Two beams tie a model's removable body to its tub, one near the bow and one near the stern. Both should be the same part. Datum: the tub's rim, at the centreline.

- Tub posts: at 46 mm each side, tops level with the rim. Their heads are 9.6 mm round at the front; the rear ones are narrower fore and aft. The body is lowered onto them blind.
- Screws: M3, from below through the posts, standing 5 mm above the rim. Threaded inserts are 4 x 6 mm.
- Body floors: 1.5 mm ABS, top face 10.5 mm above the rim, from 70 to 113.5 mm each side. Their inner edges can be notched.
- Lamp and aerial leads pass at 82.5 mm each side, 15.6 mm up, and must be tied at the front beam.

People lift the model by its body: 6 N at each post, five times that in a jerk. Twenty a year, without moulds.

People will lower the body without seeing the posts, so the beam has to find them. At each post it carries a cup, 14 mm outside and 4 mm deep, with a 10 mm bore that flares to 12 mm at its mouth. Its floor rests on the post's top, and a 4 mm hole above takes the insert.

Cups, flange and web in one piece, twenty a year, point to sintered PA12.

Between post and floor edge the lever is 24 mm. A jerk of 30 N gives 720 N mm. The upright web, 1.6 mm thick and 9 mm high, would see 33 MPa alone; the 12 mm wide flange under it brings that down. The flange is 197 mm long and so laps each floor by 28.5 mm for glue.

Under the flange, two 6 mm square keys fit notches in the floors' inner edges and place the beam before the glue sets. Two 10 x 3.6 mm slots in the web take the ties for the leads.

CAD program (FreeCAD, mm):

```python
"""Cross beam. Keyed into the overhang floors. Its cups find the tub's posts, and two body screws go into inserts in them"""

import FreeCAD as App
import Part
from FreeCAD import Vector

SIDES = (1, -1)
INSERT_D, INSERT_L = 4, 6
HALF = 115
HULL_T = 1.5
FLOOR_T = 1.5
SPONSON_Z = 103
INNER = HALF - HULL_T
BEAM_KEY = 6
LAMP_X = 82.5
TUB_HALF = 71.5
RIM_Z = 94
POST_X = 46
POST_D = 10
POST_CUP = (14, 4)
LEAD_SLOT, LEAD_SLOT_Z = (10, 3.6), 109.6


def box(x, y, z, base):
    """A box centred on the z axis, with its underside at base."""
    return Part.makeBox(x, y, z, Vector(-x / 2, -y / 2, base))


def turned(*profile):
    """A solid of revolution about z from (diameter, z) corners."""
    points = [Vector(d / 2, 0, z) for d, z in profile]
    face = Part.Face(Part.makePolygon(points + points[:1]))
    return face.revolve(Vector(0, 0, 0), Vector(0, 0, 1), 360)


def slot(length, width, depth):
    """A round-ended slot along x, cut through y, centred on the origin."""
    r, y = width / 2, -depth / 2
    x = length / 2 - r
    edges = [
        Part.LineSegment(Vector(-x, y, -r), Vector(x, y, -r)),
        Part.Arc(Vector(x, y, -r), Vector(x + r, y, 0), Vector(x, y, r)),
        Part.LineSegment(Vector(x, y, r), Vector(-x, y, r)),
        Part.Arc(Vector(-x, y, r), Vector(-x - r, y, 0), Vector(-x, y, -r)),
    ]
    face = Part.Face(Part.Wire([e.toShape() for e in edges]))
    return face.extrude(Vector(0, depth, 0))


SKIRT_X = TUB_HALF - HULL_T

rise, (cup, deep) = SPONSON_Z + FLOOR_T - RIM_Z, POST_CUP
beam = box(2 * INNER - 30, POST_D + 2, 1.6, rise)
key = box(BEAM_KEY, BEAM_KEY, FLOOR_T, rise - FLOOR_T)
post = turned((0, 0), (POST_D, 0), (POST_D, 1 - deep), (POST_D + 2, -deep), (cup, -deep), (cup, 1), (POST_D, 3), (POST_D, rise + 1), (0, rise + 1))
bore = Part.makeCylinder(INSERT_D / 2, INSERT_L + 1)
lead_slot = slot(*LEAD_SLOT, 2)  # lamp and aerial leads are tied in these slots

adds = [box(2 * INNER - 30, 1.6, 9, rise)]
cuts = []
for side in SIDES:
    adds.append(key.translated(Vector(side * (SKIRT_X + BEAM_KEY / 2), 0, 0)))
    adds.append(post.translated(Vector(side * POST_X, 0, 0)))
    cuts.append(bore.translated(Vector(side * POST_X, 0, 0)))
    cuts.append(lead_slot.translated(Vector(side * LAMP_X, 0, LEAD_SLOT_Z - RIM_Z)))

result = beam.multiFuse(adds).removeSplitter().cut(cuts)
Part.show(result)
```
